Design the block that a robot's turntable pushes when its first axis overruns. Heights are from the axis of the 38 mm rod that guides it.

- A dog, 36 in diameter, circles the robot's vertical axis at a radius of 272. Its lower end is at +28, and the turntable itself is at +50. The rod lies 276 from that axis, square to the radius.
- The block may slide 7 mm each way before the stop bites. The dog must be free to turn 175 degrees each way from the point opposite the block.
- A 52 mm crush tube with a rubber ring bears on each end, 20 from the middle.
- The base below has a channel 62 wide, its floor at -35.
- A spring pin, 8 × 50, ties block and rod together crosswise. The rod slides with the block, in two ears on the base.

A crash pushes with about 100 kN. Dusty surroundings. 150 a year.

The block needs a broad body for the tubes and a thin top for the dog. Every millimetre of thickness at the top costs turning range.

The body is 56 wide and 40 long, and covers the whole 52 end of each tube. Above +26 it narrows to a nose 20 thick that ends at +43, so the dog meets 15 mm of it. The dog then reaches about 175.6 degrees. With the full 40 it would stop near 173.5.

At the nose's root, 100 kN acting 9.5 higher makes 950 N m on a 56 × 20 section, about 250 MPa. 42CrMo4 takes that.

The flat underside clears the channel's floor by 0.3 and keeps block and rod from rolling together in the ears. It is milled from flat bar, bored 38 and blackened. The 8 mm cross hole is reamed together with the rod's.

CAD program (FreeCAD, mm):

```python
"""Stop slider, about the middle of its rod: z runs along the rod, y points up. SLIDER_TOP, STOP_ROD_Z, STOP_FLOOR and EAR_TOP are heights above the robot's foot."""

import FreeCAD as App
import Part
from FreeCAD import Vector

LEAD = 0.8
SLIDER_W = 56
SLIDER_L = 40
SLIDER_NOSE = 20
SLIDER_TOP = 277
SLIDER_PIN_D = 8
STOP_ROD_Z = 234
STOP_ROD_D = 38
STOP_FLOOR = 199
EAR_TOP = 260
EAR_ROOT = 5
X, Y, Z = Vector(1, 0, 0), Vector(0, 1, 0), Vector(0, 0, 1)


def rounded_box(x0, x1, y0, y1, r):
    centres = [(x1 - r, y1 - r), (x0 + r, y1 - r), (x0 + r, y0 + r), (x1 - r, y0 + r)]
    arcs = [Part.makeCircle(r, Vector(x, y, 0), Z, 90 * k, 90 * k + 90) for k, (x, y) in enumerate(centres)]
    edges = []
    for arc, following in zip(arcs, [*arcs[1:], arcs[0]]):
        edges += [arc, Part.makeLine(arc.Vertexes[-1].Point, following.Vertexes[0].Point)]
    return Part.Face(Part.Wire(edges))


def slider_outline():
    """Its flat underside keeps it upright."""
    return rounded_box(-SLIDER_W / 2, SLIDER_W / 2, STOP_FLOOR + 0.3 - STOP_ROD_Z, SLIDER_TOP - STOP_ROD_Z, EAR_ROOT)


def pad(w, h, depth, root):
    """A flat, milled over a rectangle. root: the radius between it and its walls."""
    y, z = EAR_TOP - STOP_ROD_Z, SLIDER_L / 2 - depth
    box = Part.makeBox(w, h, depth, Vector(-w / 2, y, z))
    edges = [e for e in box.Edges
             if abs(e.CenterOfMass.y - y) < 1e-4 and abs(e.CenterOfMass.z - z) < 1e-4]
    return box.makeFillet(root, edges)


slider = slider_outline().translated(Z * (-SLIDER_L / 2)).extrude(Z * SLIDER_L)

# the ear, milled from both ends
front = pad(SLIDER_W + 26, 30, (SLIDER_L - SLIDER_NOSE) / 2, 2)
slider = slider.cut(front)
slider = slider.cut(front.mirror(Vector(0, 0, 0), Z))

# the rod's bore, with a lead-in
r = STOP_ROD_D / 2
slider = slider.cut(Part.makeCylinder(r, SLIDER_L + 2, Vector(0, 0, -SLIDER_L / 2 - 1)))
slider = slider.cut(Part.makeCone(r, r + LEAD, LEAD, Vector(0, 0, SLIDER_L / 2 - LEAD)))

# the pin's hole, reamed right through
slider = slider.cut(Part.makeCylinder(SLIDER_PIN_D / 2, SLIDER_W + 2, Vector(-SLIDER_W / 2 - 1, 0, 0), X))

result = slider
Part.show(result)
```
